A shopping bag hangs below and ahead of a rollator's seat. Its sides, top and bottom are one cloth strip; this panel closes the front, and the same panel closes the back.

- The strip is 110 mm wide. Inside, it encloses a shape about 403 mm wide and 172 mm high. The top corners have a radius of 26 mm, the sides lean inwards by 9° toward the bottom, and the lower corners are rounded at about 55 mm.
- The whole bag may be up to 140 mm from front to back.
- One of the two panels carries a flat zipped pocket, 310 × 70 mm.
- Contents up to 4 kg. The bag should keep its shape when empty and have no sharp edges to catch on legs or bushes.
- Rain; wiped clean.
- 120,000 a year, joined in the maker's sewing room.

A flat panel would leave the bag only as deep as its 110 mm strip, with a hard seam at the edge. I make the panel a shallow dish instead. It is 24 mm deep: 10 mm of its rim goes inside the strip as a seam lap, and 14 mm stands out beyond it. Two panels bring the bag to 138 mm.

The dish is cut from 1 mm cloth and stretched over a form. Its face meets the rim in a 13 mm outside radius, which leaves no edge to catch and helps the cloth hold its shape. The face stays flat, so the pocket can be sewn on without puckers.

The outline follows the inside of the strip, so the rim lies smoothly against it all round and the seam runs through two flat layers. Since the outline is symmetrical, one form and one pattern serve front and back.

The part in FreeCAD (millimetres):

```python
"""Bag panel."""

from math import cos, radians, sin, tan

import FreeCAD as App
import Part
from FreeCAD import Vector

HALF = 260
RAIL = (22, 40, 8)
LUG_PIVOT = 19
SEAT_Z = 534
SEAT_RAIL_D = 22
CLOTH_T = 1
BAG_TOP = 464
BAG_SLANT = 9
BAG_EDGE = 24
PIVOT_X = HALF - RAIL[0] / 2 - LUG_PIVOT
WRAP_R = SEAT_RAIL_D / 2 + CLOTH_T / 2


def ends(start, heading, steps):
    """The points where each straight and each bend of a path ends."""
    (x, y), way, points = start, radians(heading), []
    for straight, turn, radius in steps:
        x, y = x + straight * cos(way), y + straight * sin(way)
        points.append((x, y))
        # every bend turns clockwise, about a centre on the right of the path
        cx, cy = x + radius * sin(way), y - radius * cos(way)
        for angle in (way + radians(turn) / 2, way + radians(turn)):
            x, y = cx - radius * sin(angle), cy + radius * cos(angle)
            points.append((x, y))
        way += radians(turn)
    return points


def bag_path(inset):
    """The bag seen from behind, clockwise from the middle of its top; its side lines up with the inside of the seat rail."""
    slant, corner = radians(BAG_SLANT), 26
    top = PIVOT_X - (SEAT_Z - BAG_TOP + corner) * tan(slant) - (WRAP_R + CLOTH_T + corner) / cos(slant)
    return [(top, -90 - BAG_SLANT, corner - inset), (88, -69 + BAG_SLANT, 55 - inset), (8, -21, 160 - inset)]


def bag_outline(inset):
    half = ends((0, BAG_TOP - inset), 0, bag_path(inset))
    points = [Vector(x, y, 0) for x, y in half + [(-x, y) for x, y in reversed(half)]]
    edges = []
    for k in range(0, len(points), 3):
        edges.append(Part.LineSegment(points[k - 1], points[k]).toShape())
        edges.append(Part.Arc(points[k], points[k + 1], points[k + 2]).toShape())
    return Part.Wire(edges)


def bag_form(grow):
    height = BAG_EDGE - CLOTH_T + grow
    form = Part.Face(bag_outline(1.5 * CLOTH_T - grow)).extrude(Vector(0, 0, height))
    top_edges = [e for e in form.Edges if e.BoundBox.ZMin > height / 2]
    return form.makeFillet(12 + grow, top_edges)


result = bag_form(CLOTH_T).cut(bag_form(0))
Part.show(result)
```
